Staff and fitters work at the back of this waiter robot's lower body, which the part encloses. Sizes in mm: x to the rear from the base's middle, z up from the floor.

- Front shell at x = 64, with half widths of 205 at z = 250, 211 at 370, 192 at 550.
- Tail cover below, its top at z = 190. Side covers along (200, 190), (140, 468), (26, 496) in x and z.
- The upper body's edge hangs outside it, from z = 699 at x = 64 down to about 635 at the back.
- A circuit board, 100 wide and 150 high, centred at z = 455, must come out to the rear. Its lid is 248 x 190, centred at z = 458, with M4 screws 112 to each side at z = 393 and 523.
- Frame: M4 threads 90 to each side at z = 285, and 85 at z = 582, reached from outside.
- 22 mm panel devices: two at z = 574, 30 to each side; one at z = 222 in the middle.
- Sonar pairs at z = 346, in the middle and at both rear corners; eyes of 18, 23 apart.
- Yearly: 300.

Most of this part's work is in its openings, and a router and a drill make those in a formed shell without further tools. It is vacuum-formed ABS, 3 mm thick and painted, with walls that lean in by 1.5 degrees from the front seam so that it draws off to the rear.

The service opening is 200 x 170 mm, so the board passes with room for fingers. The lid laps it by 24 mm at the sides and 10 mm above and below. Its four screws sit in the side laps, in holes of 4.5 mm.

The frame's four M4 screws get holes of 6 mm. Under washers they let the shell shift by 1 mm each way, until its seams are even.

Panel devices have holes of 22.5 mm, and the sonars six of 18 mm. The foot stays 1 mm above the tail. The top ends at z = 715, well inside the upper body's edge.

The model, in CadQuery:

```python
"""Skirt rear."""

import math
import cadquery as cq

SIDES = (-1, 1)  # left, right
WALL = 3
GAP = 0.5  # each shell stands back so far from a shut line
DRAFT = 1.5
LEAN = math.tan(math.radians(DRAFT))
CLEAR = {3: 3.4, 4: 4.5, 5: 5.5, 6: 6.6, 8: 9}
LIP_Z = 190
SKIRT_SEAM = 64
SKIRT = (
    (130, -212, 247, 206, 2.55, 3.3), (190, -209, 243, 204, 2.55, 3.3), (250, -209, 244, 205, 2.55, 3.3),
    (310, -208, 251, 209, 2.55, 3.3), (370, -202, 255, 211, 2.55, 3.3), (430, -191, 252, 210, 2.55, 3.3),
    (490, -174, 246, 204, 2.55, 3.3), (550, -153, 238, 192, 2.55, 3.3), (610, -129, 228, 174, 2.55, 3.3),
    (670, -103, 215, 150, 2.55, 3.3), (730, -74, 199, 122, 2.55, 3.3), (790, -42, 181, 90, 2.55, 3.3))
SKIRT_REAR_TOP = 715
FLANK_FRONT, FLANK_REAR = -96, 200
FLANK = [(FLANK_FRONT, 0), (FLANK_REAR, 0), (FLANK_REAR, LIP_Z), (140, 468, 36), (26, 496, 32), (FLANK_FRONT, LIP_Z + 6)]
SONAR_Z = 346
SONAR_D = 18
SONAR_PITCH = 23
SONAR_AIMS = [(194, -175), (194, 175), (255, 0)]
SWITCH_D, SWITCH_Y, SWITCH_Z = 22.5, 30, 574  # 22 mm panel switches to IEC 60947-5-1, where the body stands out past them
CHARGE_Z = 222
HATCH_WAY = (200, 170, 10)
HATCH_Z = 458
HATCH_SCREWS = (112, 65)
SHELL_HOLE = 6
SKIRT_RING_Z = 605
LOW_TAB_Z = 285


def girth(row, turn):
    """A point on a level section. Both halves lean in from the seam by the draft."""
    z, front, rear, half, full_front, full_rear = row
    c, s = math.cos(turn), math.sin(turn)
    n, deep = (full_front, SKIRT_SEAM - front) if c < 0 else (full_rear, rear - SKIRT_SEAM)
    k = (abs(c) ** n + abs(s) ** n) ** (-1 / n)
    return cq.Vector(SKIRT_SEAM + deep * k * c, k * s * (half - LEAN * deep * k * abs(c)), z)


def half_section(i, way, inset, count=24):
    """The front (-1) or rear (1) half of a row's section, that far under the skin."""
    row, above, below = SKIRT[i], SKIRT[min(i + 1, len(SKIRT) - 1)], SKIRT[max(i - 1, 0)]
    points = []
    for j in range(count + 1):
        turn = math.pi / 2 - way * math.pi * j / count
        up = girth(above, turn) - girth(below, turn)
        out = (girth(row, turn + 0.01) - girth(row, turn - 0.01)).cross(up).normalized()
        by = inset / (out.x ** 2 + out.y ** 2)
        points.append(girth(row, turn) - cq.Vector(out.x * (0 < j < count), out.y, 0) * by)
    return cq.Edge.makeSpline(points, parameters=list(range(count + 1)))


def lofted(inset=0):
    return cq.Solid.makeLoft(
        [cq.Wire.assembleEdges([half_section(i, way, inset) for way in SIDES]) for i in range(len(SKIRT))])


def seat(body, origin, way):
    """The tangent plane where a line from inside meets the skin; its x is level."""
    start = cq.Vector(*origin)
    line = cq.Edge.makeLine(start, start + cq.Vector(*way).normalized() * 300)
    point = line.intersect(body).Edges()[0].endPoint()
    normal = cq.Workplane(obj=body).faces(">X").val().normalAt(point)
    return cq.Plane(point, cq.Vector(0, 0, 1).cross(normal), normal)


def rods(d, plane, points=((0, 0),)):
    """Drills that reach 8 mm to either side of a plane."""
    return cq.Workplane(plane).workplane(offset=-8).pushPoints(list(points)).circle(d / 2).extrude(16)


skin, lining = lofted(), lofted(WALL)

# The wall between two bodies, within a box
low = (SKIRT_SEAM + GAP, -300, LIP_Z + 2 * GAP)
brick = cq.Workplane("XY", origin=low).box(300 - low[0], 600, SKIRT_REAR_TOP - low[2], centered=False)
skirt = cq.Workplane(obj=skin).intersect(brick).cut(cq.Workplane(obj=lining))

flank = (
    cq.Workplane("XZ", origin=(0, 300, 0))
    .polyline([corner[:2] for corner in FLANK]).close()
    .offset2D(GAP, "intersection")
    .extrude(600)
)
for x, z, radius in FLANK[3:5]:
    flank = flank.edges(cq.selectors.NearestToPointSelector((x, 0, z))).fillet(radius + GAP)
skirt = skirt.cut(flank)

hatch = (
    cq.Workplane("YZ", origin=(SKIRT_SEAM, 0, HATCH_Z))
    .rect(HATCH_WAY[0], HATCH_WAY[1])
    .extrude(300 - SKIRT_SEAM)
    .edges("|X").fillet(HATCH_WAY[2])
)
skirt = skirt.cut(hatch)

# The sonars' eyes, in pairs
for x, y in SONAR_AIMS:
    plane = seat(skin, (30, 0, SONAR_Z), (x - 30, y, 0))
    skirt = skirt.cut(rods(SONAR_D, plane, [(k * SONAR_PITCH / 2, 0) for k in SIDES]))

# Where the shell is fixed to the frame, and the hatch to the shell
holes = [(SHELL_HOLE, lining, s * y, z) for y, z in ((90, LOW_TAB_Z), (85, SKIRT_RING_Z - 23)) for s in SIDES]
holes += [(CLEAR[4], lining, s * HATCH_SCREWS[0], HATCH_Z + k * HATCH_SCREWS[1]) for k in SIDES for s in SIDES]
# Brake release, main switch and charging socket
holes += [(SWITCH_D, skin, y, z) for y, z in ((-SWITCH_Y, SWITCH_Z), (SWITCH_Y, SWITCH_Z), (0, CHARGE_Z))]
for d, body, y, z in holes:
    skirt = skirt.cut(rods(d, seat(body, (SKIRT_SEAM, y, z), (1, 0, 0))))

result = skirt
```
